This rod carries the thrust of a 10 mm air piston to a tool plate, and slides through a seal and a bearing on the way. Distances run forward from the shoulder that the piston stack is clamped against.

- Behind the shoulder: a 1.5 mm disc with a 4.3 mm bore, then a piston with a 4.2 mm pilot bore 3 mm deep and an M4 thread that ends 10.1 mm into it.
- Bearing bore 6.005 mm; the 6 mm rubber seal reaches 37.1 mm forward when the rod is fully in.
- The plate has a 5.8 mm through hole from 49.3 to 57.3 mm. An M5 set screw at 53.3 mm clamps the rod from above.
- 55 N of thrust and 35 N of pull at working pressure, 5 N sideways at the plate.
- No oil in the air; 20,000 a year.
- The piston is screwed on, so the rod must be held against turning.

Seal and bearing run on this surface without oil, so it has to be hard and smooth. I use 303 stainless, which turns well, ground to 5.92 mm and hard chromed by 20 µm a side to 5.96 mm. That leaves 0.045 mm of play in the bearing.

The front end steps down to 5.76 mm to enter the plate. The step lies 44.3 mm ahead of the shoulder, well beyond the seal's 37.1 mm, so the seal always rides on chrome in service.

One flat takes the set screw. It leaves 5 mm to the opposite side, so a 5 mm spanner holds the rod while the piston is tightened. Its ends are ramps, which spare the seal when the cover is slid on.

At the rear a 4.17 mm pilot centres the piston, and the M4 stud engages 6 mm. The thrust goes through the shoulder, so the air adds only the 35 N pull to the stud's tightening load.

The model, in FreeCAD:

```python
"""Long rod. z runs rearward, with the shoulder at z = 40.3; the flat for the set screw faces +x."""

import FreeCAD as App
import Part
from FreeCAD import Vector
from math import radians, tan

STROKE = 10
SINK, BREAK = 0.4, 0.2  # chamfer on the stud's tip; how far the rod's end lies behind the plate's front face
LEAD_ANGLE = 30
FRONT_SEAT = 27
FRONT_CLIP = 2.5
PLATE_T = 8
PLATE_GAP = 9
PLATE_X = -PLATE_GAP - PLATE_T
ROD_SEAT_D = 5.8
CLIP_T = 0.6
COVER_FLOAT = 0.2
COVER_X = FRONT_CLIP + CLIP_T
COVER_L = FRONT_SEAT - COVER_X - COVER_FLOAT
NOSE_L = 1.5
CUSHION_T = 2
HOLDER_T = 1.5
PILOT_BORE, PILOT_DEPTH = 4.2, 3  # centres the piston on its rod
SHOULDER_X = COVER_X + COVER_L + NOSE_L + STROKE + CUSHION_T
ROD_D = 5.92  # as ground: 20 um of chrome makes it 5.96, with 0.045 of play in the coated bearing
ROD_END_D, ROD_STEP_X, ROD_EDGE = ROD_SEAT_D - 0.04, -4, 0.3  # the ends stay bare
STUD_M = 4
STUD_ENGAGED = 6
STUD_L = HOLDER_T + PILOT_DEPTH + STUD_ENGAGED
PILOT_D, PILOT_L = PILOT_BORE - 0.03, HOLDER_T + 1.9
FLAT_AF, FLAT_R = 5, 2  # for a 5 mm spanner; the flat ends in ramps that spare the rod seal
SET_FLAT_L = 4.2
SET_FLAT_R = FLAT_AF - ROD_END_D / 2
LONG_ROD_X = PLATE_X + BREAK
SET_X = PLATE_X + PLATE_T / 2


def lead(step):
    """Length of a lead-in cone that widens by step a side."""
    return step / tan(radians(LEAD_ANGLE))


def turned(*outline):
    """Revolves an outline of (diameter, z) about z."""
    points = [Vector(d / 2, 0, z) for d, z in outline]
    section = Part.Face(Part.makePolygon(points + points[:1]))
    return section.revolve(Vector(0, 0, 0), Vector(0, 0, 1), 360)


def rod_outline(front):
    """The rod from its front end to its stud, as (diameter, z)."""
    step, pilot, tip = (ROD_D - ROD_END_D) / 2, SHOULDER_X + PILOT_L, SHOULDER_X + STUD_L
    return [(0, front), (ROD_END_D - 2 * ROD_EDGE, front), (ROD_END_D, front + ROD_EDGE),
            (ROD_END_D, ROD_STEP_X - step), (ROD_D, ROD_STEP_X), (ROD_D, SHOULDER_X),
            (PILOT_D, SHOULDER_X), (PILOT_D, pilot), (STUD_M, pilot + lead((PILOT_D - STUD_M) / 2)),
            (STUD_M, tip - SINK), (STUD_M - 2 * SINK, tip), (0, tip)]


def flat(r, start, end):
    """Cutter for a flat at r from a rod's axis, with a ramp at each end."""
    outline = [(r + 1, start - lead(1)), (r, start), (r, end), (r + 1, end + lead(1))]
    points = [Vector(x, -ROD_D, z) for x, z in outline]
    section = Part.Face(Part.makePolygon(points + points[:1]))
    cut = section.extrude(Vector(0, 2 * ROD_D, 0))
    # the two edges along y where the ramps meet the flat
    corners = [e for e in cut.Edges
               if abs(e.CenterOfMass.x - r) < 1e-4 and abs(e.CenterOfMass.y) < 1e-4]
    return cut.makeFillet(FLAT_R, corners)


rod = turned(*rod_outline(LONG_ROD_X))
rod = rod.cut(flat(SET_FLAT_R, SET_X - SET_FLAT_L / 2, SET_X + SET_FLAT_L / 2))

result = rod
Part.show(result)
```
